- First reduction of a small toy drive, straight off the motor. It must give 24:1 and should not be driven backwards by the wheels.
- Datum: the motor's front face, measured along its shaft.
- Motor: bearing nose 6.15 mm across, up to 1.7 mm. Shaft 2.0 mm, knurled, ending at 8 mm.
- Wheel: PA6, 24 straight teeth, module 0.5, 3.6 mm wide. Its axis crosses at right angles at 8.25 mm, 8.5 mm to the side.
- Housing: a wall 3.5 mm from the shaft's axis on the far side; 20 mm of free length.
- Runs at 9,000 rpm, greased. Motor torque is 0.7 N mm rated and 3 N mm stalled.
- Yearly need: 200,000.

With 24 teeth on the wheel, 24:1 means a single start. Its lead is π × 0.5 = 1.57 mm.

The centre distance leaves 8.5 - 6 = 2.5 mm of pitch radius. The lead angle is then 5.7 degrees. Friction alone stops the wheel from driving the motor only if its coefficient is above 0.1 × cos 20° = 0.094, and greased acetal on PA6 can fall below that. The lock is therefore not certain, and the motor's own drag may have to do the rest. Turn the wheel of the first greased set with the motor off to see whether it holds.

Acetal suits the sliding contact with PA6. The thread is moulded between two slides, so no piece has to be cut.

The worm starts 2 mm from the motor's face, 0.3 mm clear of the nose. Its bore is 1.98 mm, blind and 6 mm deep, so the shaft bottoms and sets that gap. The root is 3.8 mm across and leaves 0.9 mm of wall round the shaft.

Six turns make 9.4 mm, which carries the thread past the wheel's axis on both sides. Both ends are chamfered below the root, so no thin thread end is left. The 6 mm outside diameter clears the wall by 0.5 mm.

CAD program (FreeCAD, mm):

```python
"""Worm. One right-hand start; its thread lies on the x axis at z = 0.

z = 0 is the end toward the motor, 2 mm from the motor's front face; z points away from the motor.
"""

from math import cos, pi, radians, sin, tan
import FreeCAD as App
import Part
from FreeCAD import Vector

PRESS_D = 1.98  # grips on a straight knurl, 2.18 over its crests
LEAD_IN = 0.3
MOTOR_SHAFT_L = 8
MODULE, PRESSURE_ANGLE, THINNING = 0.5, 20, 0.06
WORM_PITCH_D, WORM_TURNS, WORM_LEAD = 5, 6, pi * MODULE  # one start
WORM_GAP = 2


def turned(*points):
    """A closed profile of (radius, z) revolved about z."""
    corners = [Vector(r, 0, z) for r, z in points]
    profile = Part.Face(Part.makePolygon(corners + corners[:1]))
    return profile.revolve(Vector(0, 0, 0), Vector(0, 0, 1), 360)


def hole(d, mouth_z, end_z, lead_in):
    """A hole up from mouth_z, with a chamfer at the mouth."""
    return turned((0, mouth_z), (d / 2 + lead_in, mouth_z), (d / 2, mouth_z + lead_in), (d / 2, end_z), (0, end_z))


def toothed(flank):
    """An outline with one tooth on the x axis; flank lists (radius, half angle) from root to tip."""
    def at(r, angle):
        return Vector(r * cos(angle), r * sin(angle), 0)

    root_r, tip_r = flank[0][0], flank[-1][0]
    rise, fall = ([at(r, way * a) for r, a in flank] for way in (-1, 1))
    rise_curve, fall_curve = Part.BSplineCurve(), Part.BSplineCurve()
    rise_curve.interpolate(rise)
    fall_curve.interpolate(fall)
    return Part.Wire([
        rise_curve.toShape(),
        Part.Arc(rise[-1], at(tip_r, 0), fall[-1]).toShape(),
        fall_curve.toShape(),
        Part.Arc(fall[0], at(root_r, pi), rise[0]).toShape(),
    ])


def half_angle(r):
    width = WORM_LEAD / 2 - THINNING - (2 * r - WORM_PITCH_D) * tan(radians(PRESSURE_ANGLE))
    return pi * width / WORM_LEAD


radii = [WORM_PITCH_D / 2 + MODULE * (k * 2.2 / 8 - 1.2) for k in range(9)]
section = toothed([(r, half_angle(r)) for r in radii])

# The section climbs the z axis and turns with the helix
sweep = Part.BRepOffsetAPI.MakePipeShell(Part.makePolygon([Vector(0, 0, 0), Vector(0, 0, WORM_LEAD)]))
sweep.setAuxiliarySpine(Part.makeHelix(WORM_LEAD, WORM_LEAD, 1), True, 0)
sweep.add(section)
sweep.build()
sweep.makeSolid()
one_turn = sweep.shape()

turns = [one_turn.translated(Vector(0, 0, k * WORM_LEAD)) for k in range(WORM_TURNS)]
worm = turns[0].multiFuse(turns[1:])

# Both ends are chamfered to below the root
end_r, over_r, length = radii[0] - 0.05, radii[-1] + 0.2, WORM_TURNS * WORM_LEAD
worm = worm.common(turned((0, 0), (end_r, 0), (over_r, 1.4), (over_r, length - 1.4), (end_r, length), (0, length)))
worm = worm.cut(hole(PRESS_D, 0, MOTOR_SHAFT_L - WORM_GAP, LEAD_IN))  # the motor's shaft bottoms in it

result = worm
Part.show(result)
```
